A slipping brake clutch on a robot's motor shaft is pressed together by a 280 N spring, and a spacer must pass that force to the inner ring of the shaft's rear bearing. The shaft is 23.9 mm across here; the bearing's inner ring has a 25 mm bore and is 28.8 mm across on its face, and the housing's lip round it has a 31 mm opening and stands 2 mm above that face. The clutch's first plate, 52 mm across, turns above the lip and must clear it by at least 0.5 mm; 4,500 spacers are needed a year.

The force has to go into the bearing's inner ring alone. An outside diameter of 28.5 mm stays on that ring's face and leaves 1.25 mm to the housing's lip. The bore is 24 mm, an easy fit on the shaft.

A length of 2.8 mm carries the clutch plate 0.8 mm above the lip, so the plate turns free.

Pressure is low: the spacer meets the bearing's ring only outside that ring's 25 mm bore, and 280 N on π × (14.25² − 12.5²) = 147 mm² makes 1.9 MPa. Plain C45 needs no hardening for that. The ring is turned from steel tube, which leaves little to bore away, then tumbled to take off the burrs and blackened against rust.

The part in build123d (millimetres):

```python
"""Large thrust ring."""

from dataclasses import dataclass
from build123d import *

SHORT_LEDGE, LEDGE_WIDTH = (265, 285), 8  # two cast arcs carry the cooling plate
THRUST_LENGTH = 2.8


@dataclass(frozen=True)
class Kit:
    """Shaft bearings, brake, encoders and board."""

    name: str
    journal: float  # diameter at the shaft bearings
    bearing: int
    bearing_d: float
    shaft_bore: float
    clutch_r: float
    clutch_width: float  # of its wave spring
    tube_d: float  # the wire tube, at its steady bearing
    tube_bore: float
    steady: int
    steady_d: float
    post_r: float
    pin_r: float
    disc_r: float
    board_r: float
    board_flat: float  # the wires pass this side
    long_ledge: tuple  # from angle to angle, under the transistors
    tube_plugs: tuple  # places of the board's connectors: supply and bus
    port_plugs: tuple
    motor_plug: tuple
    brake_plug: tuple
    motor_leads: int
    tube_ways: int  # contacts of the supply plug at the wire tube; the one at the port has eight

    tail = property(lambda k: k.journal - 1)  # diameter of both shaft ends
    seat = property(lambda k: k.journal + 3.5)  # diameter under the rotor
    flat = property(lambda k: k.tail / 2 - 0.6)  # drives the wave generator
    nose = property(lambda k: k.tail - 2)  # diameter under the shaft seal and the code disc, and across the keyway's floor
    seal_d = property(lambda k: k.nose + 6)
    hub_thread = property(lambda k: k.tail)
    spanner_r = property(lambda k: k.tail / 2 + 2)
    star_r = property(lambda k: k.pin_r - 2.3)
    ledge_r = property(lambda k: k.pin_r - 1 + LEDGE_WIDTH / 2)
    ledges = property(lambda k: (k.long_ledge, SHORT_LEDGE))
    plate_screws = property(lambda k: (*k.long_ledge, SHORT_LEDGE[1]))
    reader_r = property(lambda k: k.disc_r - 3)
    magnet_r = property(lambda k: k.tube_d / 2 + 7.5)
    sensor_r = property(lambda k: k.magnet_r - 1.5)
    pad_y = property(lambda k: k.board_r - 12.5)


LARGE_KIT = Kit("Large", journal=25, bearing=6805, bearing_d=37, shaft_bore=20, tube_d=17, tube_bore=14, steady=6703, steady_d=23,
                clutch_r=26, clutch_width=4.5, post_r=39, pin_r=36, disc_r=26, board_r=44.5, board_flat=38, long_ledge=(75, 128),
                tube_plugs=((2, -25), (13.5, -24)), port_plugs=((25, -9), (27, -20)), motor_plug=(27, 11), brake_plug=(-35, -11), motor_leads=6, tube_ways=8)


def section(profile):
    """A half section, from (radius, z) corners."""
    with BuildSketch(Plane.XZ) as sketch:
        Polygon(*profile, align=None)
    return sketch.sketch


def turned(profile):
    with BuildPart() as part:
        revolve(section(profile), Axis.Z)
    return part.part


def ring(inner_r, outer_r, z0, z1):
    return turned([(inner_r, z0), (outer_r, z0), (outer_r, z1), (inner_r, z1)])


k = LARGE_KIT

result = ring(k.tail / 2, k.seat / 2, 0, THRUST_LENGTH)
```
